- One of two jaws that clamp a plywood panel, 12 mm thick, by its edge against a rail.
- Origin: the axis of the cylinder rod that pulls the jaw, tapped M10.
- A guide rod, also tapped M10, stands 50 mm to one side: at x = +50 for one jaw and mirrored for the other. Both rods end flush with the panel's face.
- The panel's edge lies at y = -23, and the panel extends towards -y. Contact may reach to y = -87, where the rail behind the panel ends.
- On the guide's side a plate begins 68 mm from the origin; the jaw passes it when it closes empty.
- Pull: 950 N. Stroke: 17 mm.
- Sawdust, knocks against stacks. 3,000 a year.

If the jaw is flat and unhanded, one part serves both sides when turned over. So it is a plain 10 mm plate of S235, laser cut, tumbled and painted.

It reaches to y = -75 and overlaps the panel by 52 mm, with a tip 60 mm wide. Towards the guide it widens to x = 65, which leaves 3 mm to the neighbouring plate.

The worst case is a drooping panel that bears on the tip alone: 950 N × 75 mm = 71 Nm at the line of the two Ø11 holes. There 73 mm of width remain, so the stress is 6 × 71,250 / (73 × 10²) = 59 MPa, a quarter of the steel's yield.

The corners are rounded by 6 and 10 mm, so that the jaw slides over a stack's edge without catching.

The part in build123d (millimetres):

```python
"""Finger."""

import math
from collections import namedtuple
from build123d import *

Seat = namedtuple("Seat", "up at d floor mouth lead", defaults=[0])  # a faced pad or a bore; one with a lead-in is a fit, and one no deeper than its lead-in is that chamfer alone
Flat = namedtuple("Flat", "up corners floor mouth")
Holes = namedtuple("Holes", "up at d top depth")
Reamed = namedtuple("Reamed", "up at d top depth")  # H7, for dowels and gauges
Slot = namedtuple("Slot", "up at width top depth centre", defaults=[(0, 0)])  # for a dowel beside a pilot or a first dowel at centre: snug across, and free along the radius
Taps = namedtuple("Taps", "up at d top depth pitch lean", defaults=[0, (0, 0)])  # pitch, if not coarse; lean: degrees, to stand square on a face with draft


def spot(up, level, at=(0, 0), turn=0):
    """The place at that height on an axis, with its z along up."""
    axis = "XYZ".index(up[1])
    origin, normal = list(at), [0, 0]
    origin.insert(axis, level)
    normal.insert(axis, int(up[0] + "1"))
    return Plane(tuple(origin), (0, 1, 0) if axis == 0 else (1, 0, 0), tuple(normal)).location * Rot(0, 0, turn)


EDGE_BREAK = 0.5  # on the cut edges of pieces that are too large to tumble
PITCH = {3: 0.5, 4: 0.7, 5: 0.8, 6: 1, 8: 1.25, 10: 1.5, 12: 1.75, 16: 2, 20: 2.5, 24: 3}
CLEAR = {3: 3.4, 4: 4.5, 5: 5.5, 6: 6.6, 8: 9, 10: 11, 12: 13.5, 16: 17.5, 20: 22}
RUN_OUT, DRILL_POINT = 3, 118  # pitches drilled past a thread; degrees
SLOT_ROOM, SLOT_LEAD = 1, 0.5  # how far a dowel may lie off its radius either way, and the chamfer of its slot
FINGER_THICK = 10
GUIDE_OFFSET = 50


def outline(corners, plane=Plane.XY):
    """A face through corners (a, b) or (a, b, radius)."""
    area = sum(p[0] * q[1] - q[0] * p[1] for p, q in zip(corners, [*corners[1:], corners[0]]))
    with BuildSketch() as sketch:
        Polygon(*[c[:2] for c in (corners if area > 0 else corners[::-1])], align=None)
        for a, b, radius in (c for c in corners if len(c) == 3):
            fillet(sketch.vertices().sort_by_distance((a, b, 0))[0], radius)
    return plane * sketch.sketch.face()


def pitch_of(taps):
    return taps.pitch or PITCH[taps.d]


def tap_drill(taps):
    return round(taps.d - pitch_of(taps) + 0.01, 1) if taps.d != 12 else 10.2


def cutter(feature):
    """What one machined feature takes away, from its top down."""
    if isinstance(feature, Taps):
        r, deep = tap_drill(feature) / 2, feature.depth + RUN_OUT * pitch_of(feature)
        corners = [(0, -deep - r / math.tan(math.radians(DRILL_POINT / 2))), (r, -deep), (r, -feature.depth), (feature.d / 2, -feature.depth), (feature.d / 2, 0)]
    elif isinstance(feature, (Holes, Reamed)):
        corners = [(0, -feature.depth), (feature.d / 2, -feature.depth), (feature.d / 2, 0)]
    else:
        r, deep, lead = feature.d / 2, abs(feature.mouth - feature.floor), feature.lead
        corners = [(0, -deep), (r, -deep), *([(r, -lead)] if 0 < lead < deep else []), (r + lead, 0)]
    with BuildPart() as part:
        revolve(outline([*corners, (0, 0)], Plane.XZ), Axis.Z)
    return part.part.solid()


def places(feature, lift=0):
    level = feature.floor if isinstance(feature, Seat) else feature.top
    return [spot(feature.up, level, at) * Rot(*getattr(feature, "lean", (0, 0)), 0) * Pos(0, 0, lift) for at in feature.at]


def slot_place(slot):
    """The middle of its mouth, with x along the radius."""
    middle = spot(slot.up, slot.top, slot.at)
    return Plane(middle.position, middle.position - spot(slot.up, slot.top, slot.centre).position, Plane(middle).z_dir).location


def slot_cutter(slot):
    with BuildPart() as part:
        with BuildSketch(Plane.XY.offset(-SLOT_LEAD)) as section:
            SlotCenterToCenter(2 * SLOT_ROOM, slot.width)
        extrude(amount=SLOT_LEAD - slot.depth)
        extrude(section.sketch, SLOT_LEAD, taper=-45)
    return slot_place(slot) * part.part.solid()


def machine(features):
    """Cuts faces and seats, then holes and threads, into the piece that is being built."""
    milled, drilled = [], []
    for feature in features:
        if isinstance(feature, Flat):
            a, b = (tuple(spot(feature.up, level, corner).position) for level, corner in zip((feature.floor, feature.mouth), feature.corners))
            milled.append(Solid.make_box(*(abs(q - p) for p, q in zip(a, b)), Plane(tuple(map(min, a, b)))))
        elif isinstance(feature, Slot):
            drilled.append(slot_cutter(feature))
        else:
            tool, tools, lift = cutter(feature), *((milled, abs(feature.mouth - feature.floor)) if isinstance(feature, Seat) else (drilled, 0))
            tools += [at * Rot(0, 0, 10) * tool for at in places(feature, lift)]
    for tools in (milled, drilled):
        if tools:
            add(tools, mode=Mode.SUBTRACT, clean=False)


def open_edges(face):
    """Its outline, and the windows that a hand fits into."""
    return [face.outer_wire(), *(wire for wire in face.inner_wires() if wire.length > 200)]


def plate(corners, thick, holes=(), windows=(), features=(), broken=False):
    """A flat piece: an outline or a diameter, holes (diameter, places) and windows."""
    with BuildPart() as part:
        with BuildSketch():
            add(outline(corners)) if isinstance(corners, list) else Circle(corners / 2)
            for d, at in holes:
                with Locations(*at):
                    Circle(d / 2, mode=Mode.SUBTRACT)
            for window in windows:
                add(outline(window), mode=Mode.SUBTRACT)
        extrude(amount=thick)
        if broken:
            chamfer([edge for face in part.faces().filter_by(Plane.XY) for wire in open_edges(face) for edge in wire.edges()], EDGE_BREAK)
        machine(features)
    return part.part


corners = [(-30, -75, 6), (30, -75, 6), (GUIDE_OFFSET + 15, -20, 10), (GUIDE_OFFSET + 15, 18, 10), (-30, 18, 6)]

result = plate(corners, FINGER_THICK, [(CLEAR[10], [(0, 0), (GUIDE_OFFSET, 0)])])
```
